- Job: passes a motor's torque to the hollow input of a robot's base reducer.
- Datum: the input's flange face, on the axis. The flange has a 69.96 mm spigot, 6 mm high, and six M6 threads on a 114 mm circle.
- Driving pinion: module 2, 26 teeth, 20°, axis 120 mm away, teeth from 0 to 17 mm above the datum.
- A ball bearing 80 x 100 x 10 steadies the gear; it lies from 20 to 30 mm above the datum.
- A fixed pipe of 60 mm passes through the middle.
- Room: a chamber 198 mm across, up to 20 mm above the datum.
- Load: 163 N m at the motor's peak; 1,225 rpm; in grease.
- Tooth flanks can't be ground after hardening.
- 3,000 a year.

The centre distance fixes 94 teeth. With no flank grinding, a quench would leave distorted teeth, so I turn the blank from 42CrMo4 bar already tempered to 30 HRC, grind its fits, and hob last. At peak the teeth carry 163 / 0.094 = 1,730 N. On a 16 mm face that is about 1,730 / (16 × 2 × 0.44) = 123 MPa at the root, which this steel bears.

The 70 mm bore centres on the spigot and clears the pipe by 5 mm all round. Six M6 heads sink 7 mm into the web, below its face, and leave 9 mm to clamp. Above the teeth, an 86 mm shoulder ends at 20 mm and seats the bearing's inner ring. The journal over it is ground to 80.01 mm for a press fit and stops at 29 mm, 1 mm short of the bearing's far side.

The model, in CadQuery:

```python
"""Centre gear."""

import math
import cadquery as cq

CLEAR = {3: 3.4, 4: 4.5, 5: 5.5, 6: 6.6, 8: 9, 10: 11, 12: 13.5, 16: 18}
SINK = {3: 6.5, 4: 8, 5: 10, 6: 11, 8: 14, 10: 17.5, 12: 20, 16: 34}
MODULE, TEETH = 2, 94
LOW, HIGH = 0, 16  # low and high: where the teeth lie along the piece
BACKLASH = 0.03  # modules by which each tooth is thin; a mesh has twice that
BEARING_BORE = 80
GEAR_Z = 214
CHAMBER_TOP = 234


def polar(r, angle):
    return r * math.cos(math.radians(angle)), r * math.sin(math.radians(angle))


def journal(bore):
    """The shaft for an inner ring that is pressed on, k5."""
    return bore + 0.01


def tip_d(module, teeth):
    return module * (teeth + 2)


def tooth_outline(module, teeth):
    """Involute teeth of 20 degrees; the first lies on +x."""
    pitch = module * teeth / 2
    base, root, tip = pitch * math.cos(math.radians(20)), pitch - 1.25 * module, pitch + 1.1 * module

    def involute(r):
        return math.tan(math.acos(min(base / r, 1))) - math.acos(min(base / r, 1))

    def half(r):
        return math.degrees(module * (math.pi / 2 - BACKLASH) / (2 * pitch) + involute(pitch) - involute(r))

    radii = [root + (tip - root) * t for t in (0, 0.15, 0.4, 0.7, 1)]
    step = 360 / teeth
    outline = cq.Workplane("XY").moveTo(*polar(root, -half(root)))
    for k in range(teeth):
        rising = [polar(r, k * step - half(r)) for r in radii]
        falling = [polar(r, k * step + half(r)) for r in reversed(radii)]
        outline = (
            outline.spline(rising[1:], includeCurrent=True)
            .lineTo(*falling[0])
            .spline(falling[1:], includeCurrent=True)
            .threePointArc(polar(root, (k + 0.5) * step), polar(root, (k + 1) * step - half(root)))
        )
    return outline.close()


def hobbed(blank, module, teeth, low, high):
    toothed = tooth_outline(module, teeth).extrude(high - low)
    gaps = cq.Workplane("XY").circle(tip_d(module, teeth) / 2 + 2).extrude(high - low).cut(toothed)
    return blank.cut(gaps.translate((0, 0, low)))


CENTRE_BORE, CENTRE_CIRCLE = 70, 114
lead = 0.3
tip_r = tip_d(MODULE, TEETH) / 2
shoulder_r = BEARING_BORE / 2 + 3
journal_r = journal(BEARING_BORE) / 2
bore_r = CENTRE_BORE / 2
shoulder_z = CHAMBER_TOP - GEAR_Z
top = shoulder_z + 9

blank = (
    cq.Workplane("XZ")
    .polyline([
        (tip_r - lead, 0),
        (tip_r, lead),
        (tip_r, HIGH - lead),
        (tip_r - lead, HIGH),
        (shoulder_r, HIGH),
        (shoulder_r, shoulder_z - lead),
        (shoulder_r - lead, shoulder_z),
        (journal_r, shoulder_z),
        (journal_r, top - lead),
        (journal_r - lead, top),
        (bore_r + lead, top),
        (bore_r, top - lead),
        (bore_r, lead),
        (bore_r + lead, 0),
    ])
    .close()
    .revolve(360, (0, 0, 0), (0, 1, 0))
)

result = (
    hobbed(blank, MODULE, TEETH, LOW, HIGH)
    .copyWorkplane(cq.Workplane("XY", origin=(0, 0, HIGH)))
    .polarArray(CENTRE_CIRCLE / 2, 0, 360, 6)
    .cboreHole(CLEAR[6], SINK[6], 7)
)
```
